- The surveyor turns this ring to focus a telescope; it drives a nut along the sight line.
- Datum: the telescope body's rear face, on the sight line; distances run toward the eye.
- Front journal: 41.9 mm in diameter, from 0 to 3 mm, with an O-ring at 1.7.
- Rear journal: 41.9 mm, from 22 to 25 mm, with an O-ring at 23.5. It is a separate piece, screwed in after the ring is on.
- The journals' inner faces, at 3 and 22 mm, must locate the ring endwise.
- Nut: M38 x 1.5 outside, 8.4 mm long, kept from turning. It travels the whole way between those faces.
- The O-rings drag about 0.08 N m.
- Room: 60 mm across.
- Rain, dust, gloves; no stray light.
- 3,000 a year.

Thread and both bearing bores must run true to each other, or the ring binds on its journals and nut. A turned ring gives all of them on one axis.

The ends are bored to 42 mm and run on the journals with 0.05 mm of clearance all round. Between them an M38 x 1.5 thread runs the full 18.9 mm, so the nut can use its whole travel: 10.6 mm, or seven turns. The shoulders at the thread's ends locate the ring between the journals, with 0.05 mm of play at each.

The front of the ring starts 0.3 mm off the body, so it never rubs there. It is 50 mm across for most of its length, where the 0.08 N m of drag takes only 3 N at the fingers. It steps down to 46.6 mm toward the eye, which still leaves 2.3 mm of wall over the rear journal.

A smooth grip is too little for wet gloves: where their friction falls to 0.1, finger and thumb must each press with 16 N to turn it. So the 50 mm part has a straight knurl of 1 mm pitch: 157 grooves, 0.4 mm deep, whose flanks hold the glove where friction alone doesn't. The knurl is cut, not rolled, so it neither swells the ring nor presses its bores out of round.

Aluminium 6061 keeps the eye end light, and black anodising gives the O-rings a hard, dull surface.

The model, in CadQuery:

```python
"""Focus ring. Its axis is z, which runs toward the eye; the telescope body's rear face, the datum, lies at z = 38."""

import cadquery as cq

PLAY = 0.05  # endwise, at each of the ring's two shoulders
SCOPE_REAR = 38
TUBE_END = 60
JOURNAL_D = 42
FOCUS_D = 38
FOCUS_RING_D = 50
KNURL_GROOVES, KNURL_DEPTH = 157, 0.4  # straight, 1 mm pitch, cut before anodising

TUBE_FLANGE = SCOPE_REAR + 3
FOCUS_RING = [(JOURNAL_D / 2, SCOPE_REAR + 0.3), (FOCUS_RING_D / 2, SCOPE_REAR + 0.3), (FOCUS_RING_D / 2, TUBE_END - 5), (23.3, TUBE_END - 5), (23.3, TUBE_END + 3),
              (JOURNAL_D / 2, TUBE_END + 3), (JOURNAL_D / 2, TUBE_END - PLAY), (FOCUS_D / 2, TUBE_END - PLAY), (FOCUS_D / 2, TUBE_FLANGE + PLAY), (JOURNAL_D / 2, TUBE_FLANGE + PLAY)]


def knurl():
    """The cutters of the 90 degree grooves along the 50 mm part, which run out in its chamfers."""
    r, over = FOCUS_RING_D / 2, 0.05
    half = KNURL_DEPTH + over
    groove = (
        cq.Workplane("XY")
        .polyline([(-KNURL_DEPTH, 0), (over, -half), (over, half)])
        .close()
        .extrude(TUBE_END - 5 - SCOPE_REAR)
        .val()
    )
    return (
        cq.Workplane("XY", origin=(0, 0, SCOPE_REAR))
        .polarArray(r, 180 / KNURL_GROOVES, 360, KNURL_GROOVES)
        .eachpoint(lambda loc: groove.moved(loc), useLocalCoordinates=True)
    )


grip = (
    cq.Workplane("XZ")
    .polyline(FOCUS_RING)
    .close()
    .revolve(360, (0, 0, 0), (0, 1, 0))
    # both ends of the 50 mm part
    .edges(cq.selectors.RadiusNthSelector(-1))
    .chamfer(0.8)
    # the eye end, outside
    .faces(">Z")
    .edges(cq.selectors.RadiusNthSelector(-1))
    .chamfer(0.8)
    # the mouths of the bore
    .faces("<Z or >Z")
    .edges(cq.selectors.RadiusNthSelector(0))
    .chamfer(0.3)
)

result = grip.cut(knurl())
```
